A drone's landing leg, a round tube of 28 mm, lies with half its girth in a bed on the cross frame. Your part closes the other half and holds the leg there.

Take the centre of the tube's upper end as datum. The frame's bed is 48 mm long, and its flat face lies on the tube's centre plane. It has M4 threads 21 mm to each side, at 9 and 39 mm below the datum. The tube's end butts against the frame, so the upward push of a landing doesn't reach you. What does is bending: in a hard landing the foot tries to lever the leg out of its bed with 61 N m.

The leg must sit without play although tube and bed vary a little. The joint is splashed with fertiliser and hosed down daily. There are four on each aircraft, 80,000 a year.

At 80,000 a year a die casting in A380 gives the half-round bed and the holes without machining. The die opens square to the flange, so the bed needs no slide, and the four 4.9 mm holes are cored with 2 degrees of draft.

The flange stands back 0.4 mm from the tube's centre plane. The screws therefore pull on the tube and never bottom on the frame, which takes up the variation.

Over a 48 mm bed, 61 N m acts as two forces about 32 mm apart, 1.9 kN each. The nearer pair of screws shares one of them, 0.95 kN a screw. The screws must pull harder than that from the start, or the leg would lift in its bed: tightened to 1.2 N m, an M4 screw pulls with about 1.5 kN. As the flange never bottoms, all of that bends it, over the 4 mm from the screw's centre to the arch. With 4.6 mm of thickness and 24 mm of length per screw, that is 6,000 / 85 = 71 MPa, less than half of the 160 MPa at which A380 yields. The arch over the tube is 3 mm thick, and the middle of its wall lies 5.5 mm from the screw's centre. Standing free it would see 8,250 / 36 = 230 MPa and yield, so it relies on the tube that it hugs. That support isn't proven yet: tighten a first casting on its tube, take it off and measure whether the arch has closed in. If it has, the arch must be thicker. The part is tumbled, then powder-coated all over.

CAD program (OpenSCAD, mm):

```openscad
// Leg clamp.

$fn = 192;

DRAFT = 2;
SKID_D = 28;
LEG_CLAMP_L = 48;
LEG_CLAMP_T = 5;
CLAMP_GAP = 0.4;
LEG_SCREWS = [for (x = [-21, 21], y = [-9, -39]) [x, y]];
SCREW_D = 4.9;

END_W = 26;     // half widths of the outline at its two ends
MOUTH_W = 27;
CORNER_R = 5;
SADDLE_H = 20;
eps = 0.01;

// Centre of a right-hand corner's rounding, at y
flare = (MOUTH_W - END_W) / LEG_CLAMP_L;
function corner_x(y) = MOUTH_W + flare * y - CORNER_R * sqrt(1 + flare * flare);

// Runs down -y from start
module rod(start, d, length) {
    translate([0, start, 0])
        rotate([90, 0, 0])
            cylinder(d = d, h = length);
}

// Cored holes, d across at z = 0, that narrow toward the top
module posts(spots, d, height) {
    for (p = spots)
        translate(p)
            cylinder(r1 = d / 2, r2 = d / 2 - height * tan(DRAFT), h = height);
}

// Rounded outline, drafted on all sides
module drafted_outline() {
    hull()
        for (side = [-1, 1], y = [-CORNER_R, CORNER_R - LEG_CLAMP_L])
            translate([side * corner_x(y), y, 0])
                cylinder(r1 = CORNER_R, r2 = CORNER_R - SADDLE_H * tan(DRAFT), h = SADDLE_H);
}

// Half of the socket for a leg, which runs down -y; the leg's bed isn't cut yet.
module leg_saddle(plate) {
    intersection() {
        union() {
            translate([-40, -80, -1])
                cube([80, 100, plate + 1]);
            rod(20, SKID_D + 6, 100);
        }
        drafted_outline();
    }
}

difference() {
    leg_saddle(LEG_CLAMP_T);
    // the gap that the screws draw on
    translate([-40, -80, -1])
        cube([80, 100, CLAMP_GAP + 1]);
    rod(1, SKID_D, 80);
    posts(LEG_SCREWS, SCREW_D, LEG_CLAMP_T + eps);
}
```
